A robot arm needs its link from elbow to wrist, 500 times a year. The elbow axis is the datum for all lengths.

The elbow piece ends at 114 mm with a bore 150 mm across and 20 mm deep. The wrist joint begins at 758 mm with a bore 122 mm across and 20 mm deep. Outside, the neighbours measure 164 and 136 mm. Both have radial countersunk holes for M5, 7 mm from the mouth: twelve at the elbow, eight at the wrist.

Two hose holders with M6 studs, 7 mm long, sit on one side, square to the elbow axis and midway between two screw holes at each end. Their seats are 86 mm from the centre line at 190 mm, and 82 mm at 400 mm.

The elbow drive can put 750 N m of bending on the link. Power and signal leads pass through. The surroundings are dusty (IP54), and people may touch the arm. The wrist joint must stay removable; the elbow piece need not.

The link tapers from 164 to 136 mm, so no stock tube fits. A cored A356 sand casting gives taper, spigots and bosses at once, and leaves only the ends to mill.

The wall is 5 mm along the middle. Even if the full 750 N m acted at the slim end, 136 mm outside and 126 inside, the stress would be about 12 MPa. The wall is therefore set by what fills well over this length.

Both ends are spigots with 10 mm walls, thick enough for the M5 threads. At the elbow a screw takes 4 × 750 / (12 × 0.15) = 1.7 kN at most. That spigot is also bonded, and so sealed, since it stays with the elbow piece; the wrist end is left unbonded. There 0.04 mm stays open all round the spigot, which would let dust in. So for IP54 a sealant that stays soft goes on its shoulder and under the heads of its screws, and medium-strength thread locker on the screws of both ends, whose threads go right through. The wrist joint still comes off, and gets fresh sealant when it goes back.

The two hose bosses continue inside the wall, so their threads are blind. A third boss at 615 mm is left undrilled. It stands 16 mm out of the skin, where people may touch it and a plain rim would be sharp, so its rim is rounded to 3 mm. A low rounded rim runs round each end.

The part in CadQuery (millimetres):

```python
"""Forearm."""

import math
import cadquery as cq


class Socket:
    """A neighbour's end, into which a spigot goes. screws: (size, length, count)."""

    def __init__(self, pilot, depth, ledge, band, screws):
        self.pilot, self.depth, self.ledge = pilot, depth, ledge
        self.band, self.screws = band, screws


WIDE_FIT = 0.08  # off a wide pilot's diameter
PITCH = {5: 0.8, 6: 1}
ROOT_SOCKET = Socket(pilot=150, depth=20, ledge=10, band=14, screws=(5, 16, 12))
TIP_SOCKET = Socket(pilot=122, depth=20, ledge=10, band=14, screws=(5, 16, 8))
BEAD_HIGH, BEAD_RADIUS, BEAD_AT = 1.5, 7, 6  # the raised rim beside a seam
FOREARM_SKIN = ((82, 114), (81, 260), (77, 450), (71, 640), (68, 758))
BEAD_SKIN = (82.0, 68.1)  # the skin's radius under the root and tip beads
FOREARM_WALL = 5
BOSS_TOP, BOSS_DRAFT, BOSS_DEEP, HOLDER_STUD = 18, 12, 15, 7
FOREARM_BOSSES = ((86, 190), (82, 400), (88, 615))
BARE_RIM = 3  # rounds the rim of the last boss, which no holder covers

ROOT, TIP = FOREARM_SKIN[0][1], FOREARM_SKIN[-1][1]


def radius_at(rows, z):
    (r0, z0), (r1, z1) = next(pair for pair in zip(rows, rows[1:]) if pair[1][1] >= z)
    return r0 + (r1 - r0) * (z - z0) / (z1 - z0)


def inside(rows, wall, start, end):
    """The rows of the room behind a skin, from start to end."""
    places = [start, *(z for _, z in rows if start + 15 < z < end - 15), end]
    return [(radius_at(rows, z) - wall, z) for z in places]


def spigot(s):
    """The end that goes into the socket s."""
    return (
        cq.Workplane("XY")
        .circle((s.pilot - WIDE_FIT) / 2)
        .extrude(-(s.depth - 0.5))
        .faces("<Z")
        .chamfer(1)
    )


def pilot_holes(s, z):
    """Radial threads, right through the wall of what goes into a socket."""
    size, _, count = s.screws
    hole = cq.Solid.makeCylinder(size / 2, s.ledge + 3, cq.Vector(0, 0, 0), cq.Vector(-1, 0, 0))
    return (
        cq.Workplane("XY", origin=(0, 0, z))
        .polarArray(s.pilot / 2, 180 / count, 360, count)
        .eachpoint(lambda place: hole.moved(place), useLocalCoordinates=True)
    )


def boss(top, z, high):
    """A round boss on the +X side, its top at x = top."""
    foot = BOSS_TOP / 2 + high * math.tan(math.radians(BOSS_DRAFT))
    return cq.Solid.makeCone(BOSS_TOP / 2, foot, high, cq.Vector(top, 0, z), cq.Vector(-1, 0, 0))


def bead(skin_radius, z):
    """A low round rim on the skin."""
    crest = skin_radius + BEAD_HIGH
    middle, half = crest - BEAD_RADIUS, BEAD_AT - 0.5
    edge = middle + math.sqrt(BEAD_RADIUS**2 - half**2)
    return (
        cq.Workplane("YZ")
        .moveTo(middle, z - half)
        .lineTo(edge, z - half)
        .threePointArc((crest, z), (edge, z + half))
        .lineTo(middle, z + half)
        .close()
        .revolve(360, (0, 0, 0), (0, 1, 0))
    )


def boss_thread(top, z, size, thread):
    """A blind thread into the top of a boss."""
    r, depth = (size - PITCH[size]) / 2, thread + 2 * PITCH[size]
    return (
        cq.Workplane("XZ", origin=(top, 0, z))
        .polyline([(0, 0), (0, size / 2), (-thread, size / 2), (-thread, r), (-depth, r), (-depth - 0.6 * r, 0)])
        .close()
        .revolve(360, (0, 0, 0), (1, 0, 0))
    )


def forearm_skin():
    skin = (
        cq.Workplane("YZ")
        .moveTo(0, ROOT)
        .lineTo(*FOREARM_SKIN[0])
        .spline(FOREARM_SKIN[1:], includeCurrent=True)
        .lineTo(0, TIP)
        .close()
        .revolve(360, (0, 0, 0), (0, 1, 0))
    )
    for r, z in zip(BEAD_SKIN, (ROOT + BEAD_AT, TIP - BEAD_AT)):
        skin = skin.union(bead(r, z))
    for top, z in FOREARM_BOSSES:
        skin = skin.union(boss(top, z, 24))
    # the bare boss stands out farthest, and people may touch it
    return skin.edges(">X").fillet(BARE_RIM)


def forearm_bore():
    """The cored room, as (radius, z)."""
    a, b = ROOT_SOCKET, TIP_SOCKET
    first, last = a.pilot / 2 - a.ledge, b.pilot / 2 - b.ledge
    return [
        (first, ROOT - a.depth),
        (first, ROOT + 4),
        *inside(FOREARM_SKIN, FOREARM_WALL, ROOT + 28, TIP - 28),
        (last, TIP - 4),
        (last, TIP + b.depth),
    ]


def link_room(bore, bosses):
    """The cored room of a link. The bosses go on inside the wall, so that their threads stay blind."""
    room = (
        cq.Workplane("YZ")
        .polyline([(0, bore[0][1]), *bore, (0, bore[-1][1])])
        .close()
        .revolve(360, (0, 0, 0), (0, 1, 0))
    )
    for top, z in bosses:
        room = room.cut(boss(top, z, BOSS_DEEP))
    return room


arm = (
    forearm_skin()
    .union(spigot(ROOT_SOCKET).translate((0, 0, ROOT)))
    # goes in with soft sealant on its shoulder
    .union(spigot(TIP_SOCKET).rotate((0, 0, 0), (1, 0, 0), 180).translate((0, 0, TIP)))
    .cut(link_room(forearm_bore(), FOREARM_BOSSES[:2]))
    .cut(pilot_holes(ROOT_SOCKET, ROOT - ROOT_SOCKET.band / 2))
    .cut(pilot_holes(TIP_SOCKET, TIP + TIP_SOCKET.band / 2))
)
for top, z in FOREARM_BOSSES[:2]:
    arm = arm.cut(boss_thread(top, z, 6, HOLDER_STUD + 1.5))

result = arm
```
